Each roller of a vehicle's wheel ends in a soft-covered cone on either side, and this part is the rigid inside of that cone. Measured along the roller from the outer face of its bearing, whose turning inner ring is 13.8 mm across, the wheel's fixed lug ends at 3.5 mm with an 18.5 mm hole round the spindle; the 9.98 mm spindle ends at 22 mm with an M4 thread; and the moulded tread runs from 4.5 mm, where it is 36.7 mm across, to 28.5 mm, where it is 17.3. The part must press on the inner ring alone and carry 720 N across the roller and a pull of 280 N along it that tries to strip the tread; at 48 a vehicle, 4,800 are needed a year.

It is round all over and needed in thousands, so it is turned from 6061-T6 bar.

A nose 13.5 mm across and 4.5 long reaches through the lug's hole and touches only the bearing's inner ring. The cone starts 1 mm clear of the lug and tapers from 26 to 10.5 mm over 24 mm, which leaves 5.4 mm of tread at the thick end and 3.4 at the tip.

A smooth taper would leave the pull to the bond alone. Two grooves, each 3 mm wide, with floors of 19 and 15 mm diameter, give the tread edges to hold by. Under the deeper one 2.5 mm of metal remains round the spindle.

The 10 mm bore stops 6 mm before the tip, half a millimetre beyond the spindle's end. So a countersunk M4 screw clamps the core on the bearing and not on the spindle.

CAD program (build123d, mm):

```python
"""Cone core. z = 0 is the cone's thick end, 4.5 outward from the bearing's outer face, and z points to the tip.

BEARING_IN, BEARING_OUT, CONE_START and CONE_END are measured from the roller's middle.
"""

from functools import cache
from build123d import *

CLEAR = {3: 3.4, 4: 4.5, 5: 5.5, 6: 6.6, 8: 9.0}
SUNK_HEAD = 2.24  # ISO 10642 head, in diameters
LEAD_IN = 0.5  # chamfer on bores and spigots
ROLLER_BEARING = (10, 13.8, 22, 6)  # 6900: bore, inner ring, outside, width
BEARING_IN = 47
BEARING_OUT = BEARING_IN + ROLLER_BEARING[3]
SPINDLE_D = 10
NOSE_D = 13.5  # the cores bear on the inner rings only
CONE_START, CONE_END, CONE_CORE_D, CONE_TIP_D, CONE_WALL = 57.5, 81.5, 26, 10.5, 6
CONE_GROOVES, CONE_GROOVE_W = ((19, 3), (15, 9)), 3  # diameter and start of each: they lock the tread against the pull along the roller


def half_section(*points):
    """A sketch to revolve about z, from (radius, z)."""
    with BuildSketch(Plane.XZ) as half:
        Polygon(*points, align=None)
    return half.sketch


def seat(point, way):
    """A place whose z points along way."""
    return Location(Plane(origin=point, z_dir=way))


@cache
def seat_bore(d, depth):
    """A bore under z = 0 with its lead-in."""
    with BuildPart() as bore:
        revolve(half_section((0, -depth), (d / 2, -depth), (d / 2, -LEAD_IN), (d / 2 + LEAD_IN, 0), (0, 0)), Axis.Z)
    return bore.part


CONE_L, CONE_NOSE = CONE_END - CONE_START, CONE_START - BEARING_OUT
CONE_SLOPE = (CONE_CORE_D - CONE_TIP_D) / 2 / CONE_L


def cone_point(z):
    return CONE_CORE_D / 2 - CONE_SLOPE * z, z


CONE_CORE = [cone_point(0), *[point for d, z in CONE_GROOVES for point in (cone_point(z), (d / 2, z), (d / 2, z + CONE_GROOVE_W), cone_point(z + CONE_GROOVE_W))], cone_point(CONE_L)]

with BuildPart() as core:
    revolve(half_section((0, -CONE_NOSE), (NOSE_D / 2, -CONE_NOSE), (NOSE_D / 2, 0), *CONE_CORE, (0, CONE_L)), Axis.Z)
    with Locations(seat((0, 0, -CONE_NOSE), (0, 0, -1))):
        add(seat_bore(SPINDLE_D, CONE_NOSE + CONE_L - CONE_WALL), mode=Mode.SUBTRACT)
    with Locations((0, 0, CONE_L)):
        CounterSinkHole(CLEAR[4] / 2, 4 * SUNK_HEAD / 2, CONE_WALL, 90)

result = core.part
```
